- Turns an electrode lid through 94° in a gel analyser, driven directly by a small stepper of 0.18 N m.
- Datum: the turning axis, along y; y 0 is the lid's middle line.
- Motor at the rear: its 5 mm shaft reaches from y 56 in to y 32, with a flat from y 47 inward. The bracket's inner face is at y 53.
- Front bearing: a flanged bush of 5 mm bore, its flange face at y -49. A 5 x 16 mm dowel pin runs in it and must stay fast in the part.
- The lid, a 4 mm plate, lies flat 6 mm off the axis, held by M3 screws at y -30, 0 and 22.
- Splashes of buffer are possible.
- 150 a year.

The lid needs a flat seat 6 mm from the axis, and a 12 mm square bar has one without any milling. I saw it from 6061-T6, 100.7 mm long, so that it ends 0.3 mm short of the bush flange and 1 mm short of the rear bracket.

The rear bore is reamed to 5 mm, 22 mm deep, and takes 20 mm of motor shaft. An M3 set screw at y 40 meets the shaft's flat, from the face opposite the lid. The front bore is reamed to 4.98 mm, so the dowel presses in and holds by itself.

Three M3 threads for the lid go right through, which makes them easy to tap. They stay clear of both bores. Torque hardly matters: 180 N mm gives about 0.5 MPa in this section.

CAD program (FreeCAD, mm):

```python
"""Lid shaft."""

import FreeCAD as App
import Part
from FreeCAD import Vector

PLATE = 3
LID_T = 4
SHAFT = 12
LUG_Y = (-53, 56)
SHAFT_Y = (LUG_Y[0] + PLATE + 1.3, LUG_Y[1] - PLATE - 1)
Y, Z = Vector(0, 1, 0), Vector(0, 0, 1)


def bore(d, place, out, depth):
    """A cylinder that goes in from a place, against the direction out."""
    return Part.makeCylinder(d / 2, depth, place, out * -1)


LID_SCREWS = [Vector(0, y, SHAFT / 2 + LID_T) for y in (-30, 0, 22)]
SET_SCREW = Vector(0, LUG_Y[1] - 16, -SHAFT / 2)

front, rear = SHAFT_Y
shaft = Part.makeBox(SHAFT, rear - front, SHAFT, Vector(-SHAFT / 2, front, -SHAFT / 2))
bores = [
    bore(5, Vector(0, rear, 0), Y, 22),
    bore(4.98, Vector(0, front, 0), Y * -1, 12),
]
bores += [bore(3, place, Z, LID_T + SHAFT) for place in LID_SCREWS]
bores.append(bore(3, SET_SCREW, Z * -1, SHAFT / 2))
for tool in bores:
    shaft = shaft.cut(tool)

result = shaft.removeSplitter()
Part.show(result)
```
